- Seals a flat joint between a gear housing and the part that closes its bore; each product has two such joints.
- Joint face: 84 mm outside, machined iron on both sides.
- A 51.93 mm spigot passes through the middle into a 52 mm bore.
- Four M6 screws on a 66 mm circle, at 45 degrees to the centre lines.
- Hot polyglycol gear oil on the inside, no pressure.
- Clamped, it must settle at 0.40 to 0.45 mm, because at one joint its thickness also sets a bearing's 0.1 mm of end play.
- 6,000 a year.

A soft sheet would creep and change the bearing's play, so the choice is oil-proof gasket card, 0.5 mm thick, which settles to about 0.42 mm under the screws. It is blanked on a steel-rule die, a cheap tool that suits a flat ring.

The outside matches the 84 mm face. The 52.5 mm bore drops over the spigot without catching. Four 6.6 mm holes clear the M6 screws.

The narrowest web is between a screw hole and the bore: 33 - 3.3 - 26.25 = 3.45 mm. That is enough to cut and handle without tearing. The ring is the same on both faces, so it cannot be fitted the wrong way round.

CAD program (build123d, mm):

```python
"""End gasket."""

import math
from build123d import *

UNC, PIPE = 9.525, 13.157  # 3/8-16 and R1/4
CLEAR = {3: 3.4, 4: 4.5, 6: 6.6, UNC: 10.5, PIPE: 13.5}
END_D = 84
END_BORE = 52
END_PCD = 66
GASKET_T = 0.5
UP, DOWN = (Align.CENTER, Align.CENTER, Align.MIN), (Align.CENTER, Align.CENTER, Align.MAX)
CUT = Mode.SUBTRACT


def polar(r, angle):
    return r * math.cos(math.radians(angle)), r * math.sin(math.radians(angle))


def bolt_circle(d, count=4, start=45):
    return [polar(d / 2, start + 360 * k / count) for k in range(count)]


def drill(places, d, depth):
    with Locations(*places):
        Cylinder(d / 2, depth, align=DOWN, mode=CUT)


def on(plane, points):
    return [plane.location * Pos(*p) for p in points]


def level(z):
    return Plane.XY.offset(z)


def make_ring(bore, outside, width):
    with BuildPart() as ring:
        Cylinder(outside / 2, width, align=UP)
        Hole(bore / 2)
    return ring.part


outside = END_D
spigot = END_BORE
circle = END_PCD

with BuildPart() as gasket:
    add(make_ring(spigot + 0.5, outside, GASKET_T))
    drill(on(level(GASKET_T), bolt_circle(circle)), CLEAR[6], GASKET_T)

result = gasket.part
```
